- One of two front legs of a laboratory chiller that weighs up to 35 kg filled. The rear stands on castors.
- The base's underside is 41 mm above the ground. It is flat and has an M6 thread on the leg's axis, reached only from below.
- A rubber boot goes over the lower end afterwards. Its floor is 3 mm thick, its bore widens from 24.6 mm at the floor to 25 mm at the rim, and the rim is 30 mm above the ground. The leg must stretch it and keep it from riding up.
- Load: when the front is set down on one leg, that leg takes half the weight, 35 x 9.81 / 2 = 172 N.
- Room: 18 mm round the axis.
- Water-glycol and 70% ethanol may wet it.
- 4,000 a year.

The leg is a hollow post, 38 mm long, moulded in PA6. A solid post 26 mm thick would cool slowly and sink. The hollow also takes the M6 screw, which is driven from below before the boot closes the end.

The thinnest section is the lower end, 25.4 mm outside and 22 mm inside. At 172 N it sees 172 / 127 = 1.4 MPa, so strength doesn't set the wall. The top is a 3 mm plate with a 6.6 mm hole, and there is room under it for an 18 mm washer to spread the screw's force.

Outside, the post widens to 26 mm at 27 mm height, which stretches the boot by 0.8 to 1 mm in diameter. There a shoulder 29.2 mm across sits on the boot's rim and stops it from riding up. The walls have about 0.6° of draft below the shoulder.

The model, in build123d:

```python
"""Leg. Hollow post with its screw inside; the boot closes it.
z = 0 is the leg's lower end, which stands on the boot's floor, 3 mm above the ground."""

from build123d import *

BOTTOM = 40
THIN = 1
BASE_Z = BOTTOM + THIN
BOOT_H = 30
LEG_D = 26


def turned(profile, mode=Mode.ADD):
    """Revolves a closed profile of (radius, z) about z; a third number rounds that corner."""
    with BuildSketch(Plane.XZ) as section:
        Polygon(*[p[:2] for p in profile], align=None)
        for r, z, radius in (p for p in profile if len(p) == 3):
            fillet(section.vertices().sort_by_distance((r, z))[0], radius)
    revolve(section.sketch, axis=Axis.Z, mode=mode)


h, r = BASE_Z - 3, LEG_D / 2
with BuildPart() as leg:
    turned([(r - 0.3, 0), (r, BOOT_H - 3), (r + 1.6, BOOT_H - 3), (r + 1.4, h, 0.5), (3.4, h), (3.3, h - 3),
            (r - 2.4, h - 3, 1.2), (r - 2, 0)])

result = leg.part
```
